- Connects an RF lead to the tail of a water-cooled copper coil, and keeps the tail's insulator in its hole.
- Datum: axis of the tail; height 0 at the insulator's end face, counted towards the back.
- Tail: plain copper tube, 6.35 mm outside, oxidised black like the whole coil, running straight through. It must not be drilled or crushed.
- Insulator: 20 mm across, pressed against from behind.
- Lead: ring lug for an M5 screw, on the side towards the source's middle, put on from behind.
- An earthed cover lies at height 22. An earthed ring's bore is 30 mm outward from the tail.
- 1 kW at 1.8 MHz; vacuum.
- 240 a year.

RF current runs in the skin of the tail, so the joint should grip it all round. A copper block with a 6.4 mm bore does that: the tube has only 0.05 mm of play before the clamp closes. The tail's black oxide conducts poorly, so the tail must be rubbed bright all round from height 0 to 10 before the block goes on.

The block is sawn from 12 × 10 mm bar, 28 mm long, then bored, tapped and slit. A 1 mm slit runs from the bore to the outer end. An M4 screw crosses it 7.5 mm from the tube's axis, through a clearance hole in one jaw and a thread in the other. The walls beside the bore are 2.8 mm.

The M5 thread for the lug is 10.5 mm from the axis on the solid side, so tightening the lead does not work the jaws. It runs right through and traps no gas. With a thickness of 10 mm the block leaves 12 mm to the earthed cover for washers, lug and screw head.

The part in CadQuery (millimetres):

```python
"""RF clamp."""

import cadquery as cq

CLEAR = {2.5: 2.9, 3: 3.4, 4: 4.5, 5: 5.5}
CLAMP_X, CLAMP_W, CLAMP_T, CLAMP_BORE, SLIT_W = (-12, 16), 12, 10, 6.4, 1
PINCH_SCREW, PINCH_X, LUG_SCREW, LUG_X = 4, -7.5, 5, 10.5

slit = cq.Workplane("XY", origin=(CLAMP_X[0], 0, 0)).box(
    -CLAMP_X[0], SLIT_W, CLAMP_T, centered=(False, True, False)
)
pinch_plane = cq.Workplane("ZX", origin=(PINCH_X, CLAMP_W / 2, CLAMP_T / 2))

result = (
    cq.Workplane("XY", origin=(sum(CLAMP_X) / 2, 0, 0))
    .box(CLAMP_X[1] - CLAMP_X[0], CLAMP_W, CLAMP_T, centered=(True, True, False))
    .faces(">Z")
    .workplane(origin=(0, 0, 0))
    .pushPoints([(0, 0)])
    .hole(CLAMP_BORE)
    .cut(slit)
    .copyWorkplane(pinch_plane)
    .pushPoints([(0, 0)])
    .cboreHole(PINCH_SCREW, CLEAR[PINCH_SCREW], CLAMP_W / 2)
    .copyWorkplane(cq.Workplane("XY", origin=(0, 0, CLAMP_T)))
    .pushPoints([(LUG_X, 0)])
    .hole(LUG_SCREW)
)
```
